A delivery robot needs the white front cover of its upper body, with an opening from z = 270 to 314 for a laser scanner; ahead of y = −32 another cover forms the opening's floor. Heights z are from the floor, x and y from the body's upright axis, front being −y. It meets the rear covers at y = 0 and continues their outside radius: 240 at z 253.5, 218.5 at 400, 212 at 560, 210 at 950. It is held by two posts with front faces at y = −6 (M5 threads at x ±185, z 292) and two rails with faces at x ±208.2 at z 490, leaning inward 0.3 degrees (M3 threads at y −8, z 575, 645 and 750). A side strip 38 mm wide is taped over each seam from z 406 to 778, so the screw heads there must lie below the skin. A black top cap and face panel of radius 206 show above an edge that climbs from z 879 at y 0 to 903 at y −102, then falls to 742 at y −211. Guests push it with 50 N; 1,500 a year.

This is a large visible skin with double curvature, and 1,500 a year carry a mould, so it is injection moulded in ABS and painted. The wall is 3.5 mm.

The mould opens straight forward. The scanner opening therefore runs right across the body, and its roof rises 0.7 degrees toward the front to release. Its back is a half round of 22 mm radius, moulded in one with the shell, so the opening needs no separate lining. The inside corner round it has only 1 mm radius, because more plastic there would sink the face that shows. A small flat on the edge over the opening takes the sprue.

On the posts, two round seats leave 3 mm under each M5 head. On the rails, six flat pads follow the 0.3 degree lean, so the screws don't twist the skin. Their countersunk holes lie across the mould's pull, and are drilled in a jig afterwards.

The part in CadQuery (millimetres):

```python
"""Front shell."""

import math
import cadquery as cq

WALL, MANTLE_WALL = 3, 3.5  # mouldings, and the large white shells
SEAM = 0.25  # half the gap between two covers
FAR = 300  # beyond the skin
BODY_Z0 = 253.5
BODY = [(240, BODY_Z0), (218.5, 400), (212, 560), (210, 950)]  # two arcs, then a line
SLOPE = 14  # the top falls to the rear
MANTLE_Z = 879
COLLAR = [(-80, 899), (-102, 903), (-122, 897), (-142, 879), (-158, 852), (-170, 820), (-179, 793), (-189, 768), (-200, 752), (-218, 737)]  # y, z
SLOT_Z0, SLOT_Z1, SLOT_Y, SLOT_DRAFT = 270, 314, -32, 0.7  # scanner slot; SLOT_Y is the centre of its round end
SLOT_Z, SLOT_R = (SLOT_Z0 + SLOT_Z1) / 2, (SLOT_Z1 - SLOT_Z0) / 2
SLOT_ROOT = 1  # inside the shell, round the slot: a larger radius would sink the face that shows
GATE_LAND_Y = -227  # a small flat for the sprue on the edge over the slot
CLEAR = {3: 3.4, 4: 4.5, 5: 5.5, 6: 6.6}
POST_FACE_Y = SLOT_Y + SLOT_R + 4
SIDE_POST_X = 185
SHELF_TOP = 490
RAIL_X = 208.2
RAIL_LEAN = 0.3
RAIL_W = 28
RAIL_SCREW_Y = 8
FRONT_SCREW_ZS = (575, 645, 750)


def tan(angle):
    return math.tan(math.radians(angle))


def facing_front(y):
    """The plane at y: its x and y are the product's x and z, and its normal points forward."""
    return cq.Workplane("XZ", origin=(0, y, 0))


def on_slope(z, y):
    return y, z - y * tan(SLOPE)


def rods(plane, points, d, length, draft):
    """Round bosses that rise from a plane and widen by the draft."""
    rod = cq.Solid.makeCone(d / 2, d / 2 + length * tan(draft), length)
    return plane.pushPoints(points).eachpoint(lambda place: rod.moved(place), True)


def body(inset):
    """The solid of revolution inside the mantle: a slight cone that flares to the base."""
    foot, flare, waist, top = [(r - inset, z) for r, z in BODY]
    return (
        cq.Workplane("XZ")
        .moveTo(*top)
        .lineTo(*waist)
        .tangentArcPoint(flare, relative=False)
        .tangentArcPoint(foot, relative=False)
        .lineTo(0, foot[1])
        .lineTo(0, top[1])
        .close()
        .revolve(360, (0, 0, 0), (0, 1, 0))
    )


def skin_x(y, z):
    """Half the width of the mantle's cone at y and z."""
    (r0, z0), (r1, z1) = BODY[2:]
    return math.sqrt((r0 + (r1 - r0) * (z - z0) / (z1 - z0)) ** 2 - y ** 2)


def seam_pads(heights):
    """Flat seats for the seam rails on a cover's inside."""
    pads = cq.Workplane()
    for side in (-1, 1):
        for z in heights:
            place = (
                cq.Location((side * (RAIL_X - (z - SHELF_TOP) * tan(RAIL_LEAN)), -RAIL_W / 2, z))
                * cq.Location((0, 0, 0), (0, 1, 0), -side * RAIL_LEAN)
                * cq.Location((0, 0, 0), (0, 0, 1), -side * 0.55)
            )
            pad = cq.Workplane().box(10, 40, 14).translate((side * 5, 0, 0))
            pads = pads.union(cq.Workplane(obj=pad.val().moved(place)))
    front = cq.Workplane().box(2 * FAR, FAR, 1000, centered=(True, False, False)).translate((0, -FAR - SEAM, 0))
    return pads.intersect(front).intersect(body(WALL / 2))


def seam_hole(side, y, z):
    """Countersunk for ISO 10642 M3."""
    section = [(1.5, 0), (1.5, 4.86), (-1.66, CLEAR[3] / 2), (-8, CLEAR[3] / 2), (-8, 0)]
    return (
        cq.Workplane("XY", origin=(side * round(skin_x(y, z) - 0.3, 1), y, z))
        .polyline([(side * out, r) for out, r in section])
        .close()
        .revolve(360, (0, 0, 0), (1, 0, 0))
    )


def scanner_slot(grow):
    """The slot, right across the body."""
    r = SLOT_R + grow
    return (
        cq.Workplane("YZ")
        .moveTo(SLOT_Y, SLOT_Z - r)
        .threePointArc((SLOT_Y + r, SLOT_Z), (SLOT_Y, SLOT_Z + r))
        .lineTo(SLOT_Y - FAR, SLOT_Z + r + FAR * tan(SLOT_DRAFT))
        .lineTo(SLOT_Y - FAR, SLOT_Z - r)
        .close()
        .extrude(FAR, both=True)
    )


def inside():
    """The space in the shell, rounded where the slot's wall meets the skin."""
    round_slot = cq.selectors.BoxSelector((-FAR, -FAR, SLOT_Z0 - 10), (FAR, 0, SLOT_Z1 + 16), boundingbox=True)
    return (
        body(MANTLE_WALL)
        .cut(scanner_slot(MANTLE_WALL))
        .edges(round_slot)
        .edges("not |X")
        .fillet(SLOT_ROOT)
    )


def front_moulding():
    top, collar = on_slope(MANTLE_Z, -SEAM), [on_slope(MANTLE_Z, COLLAR[0][0]), *COLLAR[1:]]
    screws = [(s * SIDE_POST_X, SLOT_Z) for s in (-1, 1)]
    return (
        cq.Workplane("YZ")
        .moveTo(*collar[0])
        .spline(collar[1:], tangents=[(-1, tan(SLOPE)), (-1, -0.7)], includeCurrent=True)
        .lineTo(GATE_LAND_Y, collar[-1][1])
        .lineTo(GATE_LAND_Y, SLOT_Z)
        .lineTo(SLOT_Y, SLOT_Z)
        .lineTo(SLOT_Y, 0)
        .lineTo(-SEAM, 0)
        .lineTo(*top)
        .close()
        .extrude(FAR, both=True)
        .intersect(body(0))
        .cut(scanner_slot(0))
        .cut(inside())
        .union(rods(facing_front(POST_FACE_Y), screws, 11, 2.5, draft=3))  # seats on the side posts
        .cut(facing_front(POST_FACE_Y).pushPoints(screws).circle(CLEAR[5] / 2).extrude(6))
        .cut(rods(facing_front(POST_FACE_Y - WALL), screws, 10, 6, draft=3))
        .union(seam_pads(FRONT_SCREW_ZS))
    )


shell = front_moulding()
for side in (-1, 1):
    for z in FRONT_SCREW_ZS:
        shell = shell.cut(seam_hole(side, -RAIL_SCREW_Y, z))

result = shell
```
